A sewer robot of up to 43 kg is lowered into manholes by a wire loop over its front. Each end of the loop needs an anchor on the robot's flat flank.

Datum: the lower of two M4 threads in the flank, 7.2 mm deep.

- The second thread is 22 mm straight above.
- The rope runs vertically, 8.5 mm behind the threads and 8 mm out from the flank. It is 3.2 mm thick over its coat.
- A swaged stop, 7 mm across and 12 mm long, is put on the bare end below the anchor and must not pull through.
- The flat begins 6 mm ahead of the threads.
- Load: half the weight, doubled for jerks, so 420 N upward.
- Wet, gritty surroundings. The same piece should fit left and right. 120 a year.

The anchor is a small block, 22 x 14 x 36 mm, milled from stainless 303 bar so that it can live wet without a coating.

The rope passes a 3.6 mm hole, and the 7 mm stop bears on the face around it. Allowing for the chamfer, that is about 20 mm², so 420 N gives 21 MPa. Both ends of the hole are chamfered to spare the rope's coat. The height is symmetrical about the two screws, so the block turned upside down fits the other flank.

The screw heads sink 8 mm into the block, below its surface, and leave 6 mm of metal under them. An M4 x 12 then has 6 mm of thread in the flank. The pull is offset from the screws by 8.5 mm, which adds about 160 N to each one's 210 N share, at right angles: some 265 N of shear, small for an M4. The outer corners are rounded.

The model, in build123d:

```python
"""Loop anchor."""

from functools import cache
from math import cos, radians, sin
from build123d import *

CLEAR = {2: 2.4, 2.5: 2.9, 3: 3.4, 4: 4.5, 5: 5.5, 6: 6.6, 8: 9}
COUNTERBORE = {3: 6.5, 4: 8, 5: 9.5, 6: 11}
HALF_W = 38
ANCHOR_X, ANCHOR_Z, ANCHOR_SCREW_X, ANCHOR_SCREW_Z = (-82, -60), (-14, 22), -76.5, (-7, 15)
LOOP_X = -68
LOOP_R = 46
LOOP_D = 3.2
CUT = Mode.SUBTRACT


def on_y(x, y, z, way=1, turn=0):
    return Plane((x, y, z), (cos(radians(turn)), 0, sin(radians(turn))), (0, way, 0)).location


def on_z(x, y, z, way=1, turn=0):
    return Plane((x, y, z), (cos(radians(turn)), sin(radians(turn)), 0), (0, 0, way)).location


def chamfered(corners):
    """The points of a polygon whose corners (u, v, chamfer) are cut off."""
    points = []
    for k, corner in enumerate(corners):
        here = Vector(*corner[:2])
        if len(corner) > 2:
            points += [here + (Vector(*corners[j % len(corners)][:2]) - here).normalized() * corner[2] for j in (k - 1, k + 1)]
        else:
            points.append(here)
    return points


def section(*corners):
    """Half section of a turned piece; a corner is (diameter, z) or (diameter, z, chamfer)."""
    points = chamfered([(d / 2, *rest) for d, *rest in corners])
    return Face(Wire.make_polygon([(p.X, 0, p.Y) for p in points]))


def outline(*corners):
    """A closed outline; a corner is (u, v) or (u, v, radius)."""
    with BuildSketch() as sketch:
        add(Face(Wire.make_polygon([c[:2] for c in corners])))
        for u, v, radius in (c for c in corners if len(c) > 2):
            fillet(sketch.vertices().sort_by_distance((u, v, 0))[0], radius)
    return sketch.sketch


def prism(axis, sketch, start, end, mode=Mode.ADD):
    """Extrudes a sketch along an axis. Its u, v are y, z along "x"; x, z along "y"; x, y along "z"."""
    plane, way = {"x": (Plane.YZ, (1, 0, 0)), "y": (Plane.XZ, (0, 1, 0)), "z": (Plane.XY, (0, 0, 1))}[axis]
    extrude(Location(Vector(way) * min(start, end)) * (plane * sketch), amount=abs(end - start), dir=way, mode=mode)


def drill(places, *steps, lead=0, above=0):
    """Stepped holes, (diameter, depth) from the mouth down; `above` also clears what stands over the mouth."""
    corners, top = [(0, above), (steps[0][0] + 2 * lead, above)], -lead
    corners += [(steps[0][0] + 2 * lead, 0)] if lead and above else []
    for d, depth in steps:
        corners += [(d, top), (d, -depth)] if (d, top) != corners[-1] else [(d, -depth)]
        top = -depth
    tool = Solid.revolve(section(*corners, (0, top)), 360, Axis.Z)
    add([place * tool for place in places], mode=CUT)


@cache
def make_loop_anchor():
    """Its x points rearward, its y away from the flank and its z up. The lower thread, the brief's datum, is at x = -76.5, y = 0, z = -7."""
    with BuildPart() as anchor:
        prism("z", outline((ANCHOR_X[0], 0), (ANCHOR_X[1], 0), (ANCHOR_X[1], 14, 6), (ANCHOR_X[0], 14, 3)), *ANCHOR_Z)
        drill([on_z(LOOP_X, LOOP_R - HALF_W, ANCHOR_Z[1])], (LOOP_D + 0.4, ANCHOR_Z[1] - ANCHOR_Z[0]), lead=0.6)
        drill([on_y(ANCHOR_SCREW_X, 14, z) for z in ANCHOR_SCREW_Z], (COUNTERBORE[4], 8), (CLEAR[4], 14))
        drill([on_z(LOOP_X, LOOP_R - HALF_W, ANCHOR_Z[0], -1)], (LOOP_D + 0.4, 1), lead=0.6)
    return anchor.part


result = make_loop_anchor()
```
